- One of two upright rods, side by side, on which a boring head slides down into the work and back, many thousand times a month.
- Runs in two ball bushes of 20 mm bore with lip seals. Their centres are 103 mm apart.
- Held between two welded steel lugs, 6.35 mm thick, with 10.5 mm holes in line. Their inner faces are nominally 273 mm apart; 0.5 mm shims are at hand.
- With the head up, the lower bush's centre is 132 mm above the lower lug. The head travels 80 mm down.
- Load: boring thrust tips the head and puts 545 N on each bush, in opposite directions.
- Wood dust, light oil.
- 1,200 a year.

Balls roll straight on this rod, so its surface must be hard and its size exact. I use C45, induction hardened, ground under size and hard chromed to 19.99 mm. The chrome also resists rust under the dust.

The length is 272.5 mm, half a millimetre less than the nominal gap. Welded lugs never come out exact, and a shim at the top fills what is left without forcing them apart.

Each end has an M10 thread 22 mm deep. A screw through the lug pulls the rod's flat end against it, so the rod needs no shoulder and can be ground straight through. Chamfers of 0.8 mm let it enter the bushes without cutting their seals.

The bushes' couple gives 545 × 103 / 272.5 = 206 N at each end. With the head down, the upper bush is 117 mm from the upper lug; there that is 24 N m, or 31 MPa in the 20 mm section.

The part in build123d (millimetres):

```python
"""Guide rod."""

from build123d import *

GUIDE_Z, GUIDE_TOP = 987, 1260
SHIM_T = 0.5  # chosen at assembly to fill the gap between the welded lugs
GUIDE_L = GUIDE_TOP - GUIDE_Z - SHIM_T
GUIDE_D = 20
GUIDE_CHAMFER = 0.8
GUIDE_THREAD, GUIDE_THREAD_L = 10, 22
G14 = 13.157
G18 = 9.728
PITCH = {3: 0.5, 4: 0.7, 5: 0.8, 6: 1, 8: 1.25, 10: 1.5, 12: 1, 19: 1, G14: 1.337, G18: 0.907}  # larger threads have 1.5
UP, DOWN = (0, 0, 1), (0, 0, -1)
FRONT = (1, 0, 0)
FAR = (0, 1, 0)
STANDING = (Align.CENTER, Align.CENTER, Align.MIN)


def toward(point, way, across=None):
    """The place at a point whose z axis is way and whose x axis is across."""
    return Plane(origin=point, z_dir=way, x_dir=across or (FAR if way[0] else FRONT)).location


def boss(d, length, way, *points, mode=Mode.ADD):
    with Locations(*[toward(p, way) for p in points]):
        Cylinder(d / 2, length, align=STANDING, mode=mode)


def drill(d, depth, way, *points):
    boss(d, depth, way, *points, mode=Mode.SUBTRACT)


def tap(d, depth, way, *points):
    """Blind threads, drilled three pitches deeper."""
    drill(d, depth, way, *points)
    drill(round(d - PITCH[d] + 0.01, 1), depth + 3 * PITCH[d], way, *points)


with BuildPart() as rod:
    boss(GUIDE_D - 0.01, GUIDE_L, UP, (0, 0, 0))
    chamfer(rod.edges().filter_by(GeomType.CIRCLE), GUIDE_CHAMFER)
    tap(GUIDE_THREAD, GUIDE_THREAD_L, UP, (0, 0, 0))
    tap(GUIDE_THREAD, GUIDE_THREAD_L, DOWN, (0, 0, GUIDE_L))

result = rod.part
```
